A thin stainless strip, 68 mm wide and 0.1 mm thick, closes the top of a linear slide. Where the carriage passes, the strip has to be lifted over it, and this roller does the lifting.

It runs between two steel bars 73 mm apart. From each bar a fixed 3 mm pin stands out 8.1 mm, both on one axis, and the strip's underside passes 4 mm above that axis. The pins are pressed in through the bars from outside, once the roller lies between them. The carriage travels at up to 3.5 m/s. The load is only the spring of the strip, a few newtons. The pins are greased at assembly and then left alone. The roller must not scratch the strip. Make it for 2,000 pieces a year.

The strip's height fixes the diameter at 8 mm. At 3.5 m/s the roller turns 3,500 / (π x 8) = 139 times a second, and rubs on its 3 mm pins at 1.3 m/s. With a few newtons, acetal on greased steel bears that without a ball bearing, and it is soft enough not to mark the strip.

It is turned from bar: a plain cylinder 72.4 mm long, which leaves 0.3 mm to each bar and covers the strip with 2.2 mm to spare on each side. The ends are chamfered 0.5 mm.

Each end has a bore of 3.1 mm, 8 mm deep, so the pin sits in it for 7.8 mm with 0.1 mm of play. Blind bores leave the middle solid.

The model, in FreeCAD:

```python
"""Strip roller."""

import math
import FreeCAD as App
import Part
from FreeCAD import Vector

ROLLER_D, ROLLER_L, ROLLER_BORE, ROLLER_BORE_L = 8, 72.4, 3.1, 8
LEAD_IN = 0.5


def drilled(d, depth, mouth, direction):
    """A blind hole with the point of a 140 degree drill."""
    bore = Part.makeCylinder(d / 2, depth, mouth, direction)
    point = Part.makeCone(d / 2, 0, d / 2 * math.tan(math.radians(20)),
                          mouth + direction * depth, direction)
    return bore.fuse(point)


roller = Part.makeCylinder(ROLLER_D / 2, ROLLER_L, Vector(0, 0, -ROLLER_L / 2))
roller = roller.makeChamfer(LEAD_IN, [e for e in roller.Edges if isinstance(e.Curve, Part.Circle)])
for s in (-1, 1):
    roller = roller.cut(drilled(ROLLER_BORE, ROLLER_BORE_L,
                                Vector(0, 0, s * ROLLER_L / 2), Vector(0, 0, -s)))

result = roller
Part.show(result)
```
